This part holds a halogen lamp and its colour filter in line, on the front of an upright 2 mm aluminium plate.

Origin: the lamp's axis at the plate's front face, y up.

- The plate has a 22 mm light hole on the axis and takes M3 screws from behind at x ±30, y 0.
- Filter: 25 mm diameter, 3 thick, kept in by a press ring of 25.26 diameter and 1.85 long, both fitted from the plate side.
- Lamp: MR16, 75 W, with a rim 50 to 51 mm across, depending on the make, and 2 thick, facing the plate. The user lifts it out upwards, without tools.
- A flat spring fork presses on the rim from the front by 0.5 mm. Its M3 screws are at x ±17, y -25.
- A motor's top lies 38 mm below the axis.

Fan air passes over it. We need 1,500 a year.

Lamp and filter must share one axis, so the cell is turned from 70 mm aluminium bar. The metal also leads the lamp's heat into the plate and the passing air. Its 35 mm radius leaves 3 mm to the motor below.

From the back, a seat of 25.2 mm, 5 mm deep, takes the filter and grips the 25.26 mm ring. The two add up to 4.85 mm, so the pressed ring stops 0.15 mm short of the glass. A 2 mm web with a 22 mm aperture backs the filter.

From the front, a 45 mm bore gives the light room, and a 51.5 mm recess takes the lamp's rim. The recess is 1.5 mm deep, so the 2 mm rim stands 0.5 mm proud for the fork to press on. A milled slot of the same width and depth opens it upwards, and the lamp slides out that way. The total length is 22 mm. M3 threads, 8 mm deep, serve plate and fork.

MR16 means 16 eighths of an inch, or 50.8 mm, and some rims measure 51 mm. A recess and slot of 50.5 mm would take a 50 mm rim, but be up to 0.5 mm too narrow for these lamps, so both are 51.5 mm wide. The rim rests on the bottom of the recess, so a 51 mm lamp sits 0.25 mm below the filter's axis and a 50 mm lamp 0.75 mm, which is little beside the 22 mm aperture.

The model, in build123d:

```python
"""Lamp cell."""

from build123d import *

def grid(xs, ys):
    return [(x, y) for x in xs for y in ys]


def pm(half, middle=0):
    return middle - half, middle + half


SEAT_D = 25.2
SEAT_DEEP = 5
APERTURE = 22
CELL_D, CELL_L, CELL_BORE, CELL_SCREW, LAMP_D, LAMP_RIM = 70, 22, 45, 30, 50, 2  # MR16 rim
CELL_DEEP = CELL_L - SEAT_DEEP - 2
RIM_SEAT = (LAMP_D + 1.5, LAMP_RIM - 0.5)  # some rims measure 51
CLIP_SCREWS = grid(pm(17), (-25,))
THREAD_PITCH = {2.5: 0.45, 3: 0.5, 4: 0.7, 5: 0.8, 6: 1, 8: 1}
CUT = Mode.SUBTRACT
BOTTOM = (Align.CENTER, Align.CENTER, Align.MIN)
UP = Rot()
DOWN = Rot(180, 0, 0)


def slab(x, y, z, mode=Mode.ADD):
    with Locations((x[0], y[0], z[0])):
        Box(x[1] - x[0], y[1] - y[0], z[1] - z[0], align=Align.MIN, mode=mode)


def rods(d, length, places, mode=Mode.ADD):
    with Locations(*places):
        Cylinder(d / 2, length, align=BOTTOM, mode=mode)


def circles(d, places, mode=CUT):
    with Locations(*places):
        Circle(d / 2, mode=mode)


def tapped(d, depth, places):
    """Blind threads, entered from each place's own z."""
    with Locations(*places):
        Hole(d / 2, depth)
        Hole((d - THREAD_PITCH[d]) / 2, depth + 3 * THREAD_PITCH[d])


def level(z, points, way=UP, y=0):
    return [Pos(p[0], p[1] + y, z) * way for p in points]


with BuildPart() as cell:
    with BuildSketch():
        Circle(CELL_D / 2)
        circles(APERTURE, [(0, 0)])
    extrude(amount=CELL_L)
    rods(SEAT_D, SEAT_DEEP, [UP], CUT)
    with Locations((0, 0, CELL_L)):
        CounterBoreHole(CELL_BORE / 2, RIM_SEAT[0] / 2, RIM_SEAT[1], CELL_DEEP)
    slab(pm(RIM_SEAT[0] / 2), (0, CELL_D), (CELL_L - RIM_SEAT[1], CELL_L), CUT)  # the lamp slides in from above
    tapped(3, 8, level(0, grid(pm(CELL_SCREW), (0,)), DOWN) + level(CELL_L, CLIP_SCREWS))

result = cell.part
```
